This is the grease-filled front half of a screwdriving drive's head; 300 are needed a year. From its joint with the rear plate and from the output axis, x towards the input and y down, three gears 33 mm over the tips stand at x = 0, 30 and 60 and take 28.4 mm with washers and float; beyond that each runs in a 20 × 26 × 16 needle bearing under up to 3.8 kN, and the output adds a 26 × 4 lip seal and, from the front, a nose spigot 25 mm across and 11 long. The rear plate has M5 threads at (17.5, ±18) and (82, ±17) and 5 mm dowel holes at (45, 18) and (83.5, 0), the station's M6 screws enter the front at x = 45 and 70, y = ±15, the next output is 55 mm away, and grease must go in from outside.

The three bearing seats must keep their 30 mm centres, so I mill the part from 6061-T6 plate and cut pocket, seats and dowel holes in one clamping. A casting would need the same cuts. The bearing load of 3.8 kN over 26 × 16 mm is only 9 MPa on the aluminium. The seats are 25.97 mm, tight enough for thin drawn cups in a soft metal.

The outside is 48 mm thick and rounded about the output, which leaves 7 mm to the next head. The pocket's 34.5 mm circles clear the gear tips by 0.75 mm and leave walls of 6.75 mm. At 62 mm long, the block keeps 17 mm of metal in front of the two blind seats, and the M6 holes, drilled 16 mm deep, stand beside the seats. The M5 heads are sunk 22 mm, so a 50 mm screw reaches 10 mm into the plate. A plugged hole from a notch in the front edge breaks into the pocket's rim for grease.

The model, in CadQuery:

```python
"""Gear housing. z = 0 is the joint with the rear plate and z points forward; x = y = 0 is the output axis, y points down, and the input lies toward -x."""

import cadquery as cq

EDGE = 0.5  # edge break and lead-in
COARSE = {3: 0.5, 4: 0.7, 5: 0.8, 6: 1, 8: 1.25}  # ISO 261 pitches
TAP_SINK = 0.4  # countersink beyond a thread's radius
TAP_ROOM = 4  # pitches drilled beyond a blind thread
HEAD_R, HEAD_CORNER = 24, 1
HOUSING_LENGTH, HOUSING_REACH = 62, 90
MODULE = 1.5
TEETH = 20
FACE = 25
CENTRES = MODULE * TEETH
IDLER_X, INPUT_X = -CENTRES, -2 * CENTRES
GEAR_XS = (0, IDLER_X, INPUT_X)
HUB_RISE = 0.5
HUB_LENGTH = FACE + 2 * HUB_RISE
NEEDLE_D = 26
NEEDLE_WIDTH = 16
NEEDLE_SEAT_D = NEEDLE_D - 0.03  # R6, as a drawn cup needs in aluminium
NEEDLE_SEAT = NEEDLE_WIDTH + EDGE
WASHER_T = 1
GEAR_FLOAT = 0.4
POCKET_D, POCKET_WAIST_R = 34.5, 2
POCKET_DEPTH = HUB_LENGTH + 2 * WASHER_T + GEAR_FLOAT
HEAD_SCREW_GRIP = 40
HEAD_SCREW_CLEAR, HEAD_SCREW_BORE = 5.5, 9
HEAD_SCREWS = [(x, side * y) for x, y in ((-17.5, 18), (-82, 17)) for side in (1, -1)]
DOWEL_SEAT = 10
DOWEL_TIGHT = 4.98
DOWELS = [(-45, 18), (-83.5, 0)]
FLANGE_THREAD = 6
FLANGE_DEPTH = 12
MOUNT_HOLES = [(x, side * 15) for x in (-45, -70) for side in (1, -1)]
GREASE_AT, GREASE_NOTCH, GREASE_NOTCH_DEPTH = (-28, 17.5), 10, 5.5
GREASE_SCREW = 5
GREASE_THREAD = 10
GREASE_DEPTH = HOUSING_LENGTH - GREASE_NOTCH_DEPTH - POCKET_DEPTH + EDGE
OUTPUT_SEAL_WIDTH = 4
OUTPUT_SEAT = NEEDLE_SEAT + EDGE + OUTPUT_SEAL_WIDTH
NOSE_SEAT_D = 25


def head_outline(reach):
    """The head's section: round about the output, square at the input."""
    return (
        cq.Workplane("XY")
        .moveTo(0, -HEAD_R)
        .threePointArc((HEAD_R, 0), (0, HEAD_R))
        .lineTo(HEAD_CORNER - reach, HEAD_R)
        .tangentArcPoint((-reach, HEAD_R - HEAD_CORNER), relative=False)
        .lineTo(-reach, HEAD_CORNER - HEAD_R)
        .tangentArcPoint((HEAD_CORNER - reach, -HEAD_R), relative=False)
        .close()
    )


def on_face(part, points, z, down=False):
    """Places for holes that enter a face at z, from above or from below."""
    side = -1 if down else 1
    plane = cq.Plane(origin=(0, 0, z), xDir=(1, 0, 0), normal=(0, 0, side))
    return part.copyWorkplane(cq.Workplane(plane)).pushPoints([(x, side * y) for x, y in points])


def bored(places, d, depth, lead_in=EDGE):
    """A hole with a lead-in at the given places."""
    return places.cskHole(d, d + 2 * lead_in, 90, depth)


def drill_depth(thread, depth):
    return depth + TAP_ROOM * COARSE[thread]


def tapped(part, points, z, thread, depth):
    """A blind coarse thread at each of the points."""
    part = bored(on_face(part, points, z), thread, depth, TAP_SINK)
    return on_face(part, points, z).hole(thread - COARSE[thread], drill_depth(thread, depth))


def gear_pocket():
    return (
        cq.Workplane("XY")
        .pushPoints([(x, 0) for x in GEAR_XS])
        .cylinder(POCKET_DEPTH, POCKET_D / 2, centered=(True, True, False))
        .edges("|Z")
        .filter(lambda e: abs(e.Center().y) > 1)
        .fillet(POCKET_WAIST_R)
    )


housing = head_outline(HOUSING_REACH).extrude(HOUSING_LENGTH)
housing = housing.faces("|Z").edges().chamfer(EDGE)
housing = housing.cut(gear_pocket())
housing = bored(
    on_face(housing, [(IDLER_X, 0), (INPUT_X, 0)], POCKET_DEPTH, down=True),
    NEEDLE_SEAT_D,
    NEEDLE_SEAT,
    EDGE / 2,
)
housing = bored(
    on_face(housing, [(0, 0)], POCKET_DEPTH, down=True), NEEDLE_SEAT_D, OUTPUT_SEAT, EDGE / 2
)
housing = bored(on_face(housing, DOWELS, 0, down=True), DOWEL_TIGHT, DOWEL_SEAT)
housing = bored(
    on_face(housing, [(0, 0)], HOUSING_LENGTH), NOSE_SEAT_D, HOUSING_LENGTH - POCKET_DEPTH
)
housing = on_face(housing, HEAD_SCREWS, HOUSING_LENGTH).cboreHole(
    HEAD_SCREW_CLEAR, HEAD_SCREW_BORE, HOUSING_LENGTH - HEAD_SCREW_GRIP
)
housing = tapped(housing, MOUNT_HOLES, HOUSING_LENGTH, FLANGE_THREAD, FLANGE_DEPTH)
housing = (
    on_face(housing, [(GREASE_AT[0], HEAD_R)], HOUSING_LENGTH)
    .slot2D(2 * (HEAD_R - GREASE_AT[1]) + GREASE_NOTCH, GREASE_NOTCH, 90)
    .cutBlind(-GREASE_NOTCH_DEPTH)
)
housing = bored(
    on_face(housing, [GREASE_AT], HOUSING_LENGTH - GREASE_NOTCH_DEPTH),
    GREASE_SCREW,
    GREASE_THREAD,
    TAP_SINK,
)
housing = on_face(housing, [GREASE_AT], HOUSING_LENGTH - GREASE_NOTCH_DEPTH).hole(
    GREASE_SCREW - COARSE[GREASE_SCREW], GREASE_DEPTH
)

result = housing
```
